- Cap on top of a robot's head. It covers a microphone array and finishes the head's outline; visitors look straight at it.
- Datum: the head's tilt axis, in the middle; y back, z up, in mm.
- Head roof: flat, rising 14.8 degrees to the back from z = 25 at y = -138. The flat is 180 wide and runs from y = -130 to 94.
- Two posts stand out of the roof at x = ±30, y = 56, with tops at z = 88 and holes for 2.9 tapping screws.
- Microphones: a round board of 64 at y = -30, top at z = 78, fixed at x = ±20. Six capsules, 5 high, on a circle of 54, must hear the room. The lead comes up through the roof.
- A small motor tilts the head, so keep it light.
- Indoors. 60 a year.

A thin cap with bosses inside and fine relief outside suits powder printing in PA12 at this number. It is sealed, sanded and sprayed with mirror lacquer.

The wall is 2.4 mm. The underside is cut to the roof's slope, so that the cap can sit down all round without a gap. For that the bosses start at z = 88.5, 0.5 mm over the posts, and the screws draw the rim down onto the roof. With no play there, a post that is 0.3 mm too high would lift the rim by as much. The sides lean in by 10 degrees, and it rises to about z = 106 near the back, which covers the posts.

Two bosses stand over the posts. Each has a deep counterbore and 2.5 mm of floor under the screw's head, so the cap comes off from above. The microphone board is screwed up against two smaller bosses from below. It stays with the cap, clear of the roof.

Six 2 mm holes lie over the capsules. They open in a panel of the top that is sunk by 0.8 mm and leaves 1.6 mm of wall. The capsules end at z = 83, from 1 mm (front) to 11 mm (back) under the wall. With plain holes they would lie in one open hollow and share it with the noise of the head. So each hole runs on through a printed tube, 6 mm outside and 2 mm inside, from the wall down to z = 83.7. A ring of soft foam, 6 mm outside, 3 mm inside and 1.5 mm thick, is stuck on each capsule, and the tube squeezes it to 0.7 mm. The wall at the front hole comes down to z = 83.3, which is too low for the foam, so a flat seat is cut into it there and leaves 1 mm of wall. The longest tube, at the back, is 12 mm and resonates near 6 kHz, above the main range of speech. Two grooves across the front and a shallow scoop in each flank complete the outside.

CAD program (build123d, mm):

```python
"""Crown."""

import math
from functools import cache
from build123d import *

COVER = 2.4  # printed walls
GROOVE_DEPTH = 0.8
HEAD_W, FACE_Y, CHIN_Z, BROW_Z, HEAD_CORNER, HEAD_EDGE = 200, -138, -58, 25, 28, 10
EAR_Y, EAR_Z, HEAD_BACK_R = 107, 38, 50
CROWN_W, CROWN_LEAN, CROWN_EDGE = 148, 10, 6
CROWN = ((-108, 20), (-99, 76), (-14, 95), (70, 106), (100, 76))  # y, z: front foot, brow, middle, top of the back, rear foot
CROWN_GROOVES, CROWN_GROOVE_R, CROWN_PANEL, CROWN_PANEL_Y = (46, 58), 2.5, (94, 128, 8), -21  # heights of the grooves across its front; its sunk top: wide, long, corner
CROWN_SCREW, MIKE_Y, MIKE_Z, MIKE_D = (30, 56), -30, 78, 64
CLEAR = {2: 2.4, 2.5: 2.9, 3: 3.4, 4: 4.5, 5: 5.5, 6: 6.6}  # clearance holes
PILOT = {2.2: 1.7, 2.9: 2.3, 3.5: 2.8}  # for tapping screws
UP = (Align.CENTER, Align.CENTER, Align.MIN)
X = Vector(1, 0, 0)
Y = Vector(0, 1, 0)
SIDES = (1, -1)  # left, right


def sin(angle):
    return math.sin(math.radians(angle))


def cos(angle):
    return math.cos(math.radians(angle))


def facing(origin, normal, along=None):
    """A place whose z is normal."""
    return Location(Plane(origin, x_dir=along, z_dir=normal))


def ring(diameter, count=4, start=45):
    return [(diameter / 2 * cos(start + 360 * k / count), diameter / 2 * sin(start + 360 * k / count)) for k in range(count)]


def lever(plane, *eyes):
    """The outline round a row of circles (x, y, radius), each joined to the next by its two tangents."""
    with BuildSketch(plane) as outline:
        for (x0, y0, r0), (x1, y1, r1) in zip(eyes, eyes[1:]):
            heading, spread = math.degrees(math.atan2(y1 - y0, x1 - x0)), math.degrees(math.acos((r0 - r1) / math.hypot(x1 - x0, y1 - y0)))
            rim = lambda x, y, r, turn: (x + r * cos(heading + turn), y + r * sin(heading + turn))
            with BuildLine():
                ThreePointArc(rim(x0, y0, r0, spread), rim(x0, y0, r0, 180), rim(x0, y0, r0, -spread))
                Line(rim(x0, y0, r0, -spread), rim(x1, y1, r1, -spread))
                ThreePointArc(rim(x1, y1, r1, -spread), rim(x1, y1, r1, 0), rim(x1, y1, r1, spread))
                Line(rim(x1, y1, r1, spread), rim(x0, y0, r0, spread))
            make_face()
    return outline.sketch


@cache
def head_form(inset=0):
    """A wedge that rises from the upright face to a round back about the ears."""
    def tangent(y, z, turn):
        heading = math.degrees(math.atan2(z - EAR_Z, y - EAR_Y)) + turn * math.degrees(math.acos(HEAD_BACK_R / math.hypot(y - EAR_Y, z - EAR_Z)))
        return EAR_Y + HEAD_BACK_R * cos(heading), EAR_Z + HEAD_BACK_R * sin(heading)

    with BuildPart() as form:
        with BuildSketch(Plane.YZ):
            with BuildLine():
                back = ThreePointArc(tangent(FACE_Y, CHIN_Z, 1), (EAR_Y + HEAD_BACK_R, EAR_Z), tangent(FACE_Y, BROW_Z, -1))
                Polyline(back @ 1, (FACE_Y, BROW_Z), (FACE_Y, CHIN_Z), back @ 0)
            make_face()
            if inset:
                offset(amount=-inset, kind=Kind.INTERSECTION)
        extrude(amount=HEAD_W / 2 - inset, both=True)
        fillet(form.edges().filter_by(Axis.Z), HEAD_CORNER - inset)
        flanks = [f for f in form.faces() if abs(f.normal_at().Z) < 1e-6 and f.center().Y < EAR_Y]
        rim = [e for f in flanks for e in f.edges() if e not in form.edges().filter_by(Axis.Z)]
        fillet(rim, HEAD_EDGE - inset)
    return form.part


CROWN_SEAT = 88


@cache
def crown_form(inset=0):
    foot, brow, middle, top, heel = CROWN
    with BuildPart() as form:
        with BuildSketch(Plane.YZ):
            with BuildLine():
                ThreePointArc(brow, middle, top)
                Polyline(top, heel, (heel[0], 0), (foot[0], 0), foot, brow)
            make_face()
            if inset:
                offset(amount=-inset, kind=Kind.INTERSECTION)
        extrude(amount=CROWN_W, both=True)
        for side in SIDES:
            split(bisect_by=Plane((side * CROWN_W / 2, 0, BROW_Z), z_dir=(side * cos(CROWN_LEAN), 0, sin(CROWN_LEAN))).offset(-inset), keep=Keep.BOTTOM)
        fillet([e for e in form.edges() if e.bounding_box().max.Z > brow[1] - 6 and e.center().Y < heel[0] - inset - 3], CROWN_EDGE - inset)
    return form.part


MIKE_HOLES = 20
CROWN_PLAY = 0.5  # between bosses and posts, so that the rim meets the roof first
CAPSULES = [(x, y + MIKE_Y, MIKE_Z) for x, y in ring(MIKE_D - 10, 6, 30)]
SOUND_TUBE_D, SOUND_TUBE_Z = 6, 5.7  # the tubes end so far over the board: a capsule of 5, and foam squeezed from 1.5 to 0.7

(foot_y, foot_z), (brow_y, brow_z), *_ = CROWN
with BuildPart() as panel:
    with BuildSketch():
        with Locations((0, CROWN_PANEL_Y)):
            RectangleRounded(*CROWN_PANEL)
    extrude(amount=CROWN_W)
    add(crown_form(GROOVE_DEPTH), mode=Mode.SUBTRACT)
with BuildPart() as hollow:  # leaves a tube over each capsule
    add(crown_form(COVER))
    with Locations(*CAPSULES):
        Cylinder(SOUND_TUBE_D / 2, 30, align=UP, mode=Mode.SUBTRACT)
with BuildPart() as piece:
    add(crown_form())
    add(hollow.part, mode=Mode.SUBTRACT)
    add(panel.part, mode=Mode.SUBTRACT)
    front = lambda z: foot_y + (brow_y - foot_y) * (z - foot_z) / (brow_z - foot_z)
    with Locations(*[facing((0, front(z) + GROOVE_DEPTH - CROWN_GROOVE_R, z), X) for z in CROWN_GROOVES]):
        Cylinder(CROWN_GROOVE_R, CROWN_W, mode=Mode.SUBTRACT)
    roof = max(head_form().faces().filter_by(GeomType.PLANE), key=lambda f: f.area * f.normal_at().Z)
    split(bisect_by=Plane(roof))
    for side in SIDES:  # a long scoop in each flank
        flank = Plane((side * CROWN_W / 2, 0, BROW_Z), x_dir=Y, z_dir=(side * cos(CROWN_LEAN), 0, sin(CROWN_LEAN)))
        extrude(lever(flank, (-82, side * 31, 9), (56, side * 62, 4)), -0.9, mode=Mode.SUBTRACT)
    with Locations(*[(side * CROWN_SCREW[0], CROWN_SCREW[1], CROWN_SEAT) for side in SIDES]):
        with Locations((0, 0, CROWN_PLAY)):
            Cylinder(5, 15.3 - CROWN_PLAY, align=UP)
        Cylinder(CLEAR[3] / 2, 10, mode=Mode.SUBTRACT)
        with Locations((0, 0, 3)):
            Cylinder(3.1, 30, align=UP, mode=Mode.SUBTRACT)
    with Locations(*[(side * MIKE_HOLES, MIKE_Y, MIKE_Z) for side in SIDES]):
        Cylinder(2.8, 12.5, align=UP)
        Cylinder(PILOT[2.2] / 2, 8, align=UP, mode=Mode.SUBTRACT)
    with Locations(*CAPSULES):
        Cylinder(SOUND_TUBE_D / 2 + 0.5, 2 * SOUND_TUBE_Z, mode=Mode.SUBTRACT)  # room for capsule and foam
        Cylinder(1, 30, align=UP, mode=Mode.SUBTRACT)  # sound hole

result = piece.part
```
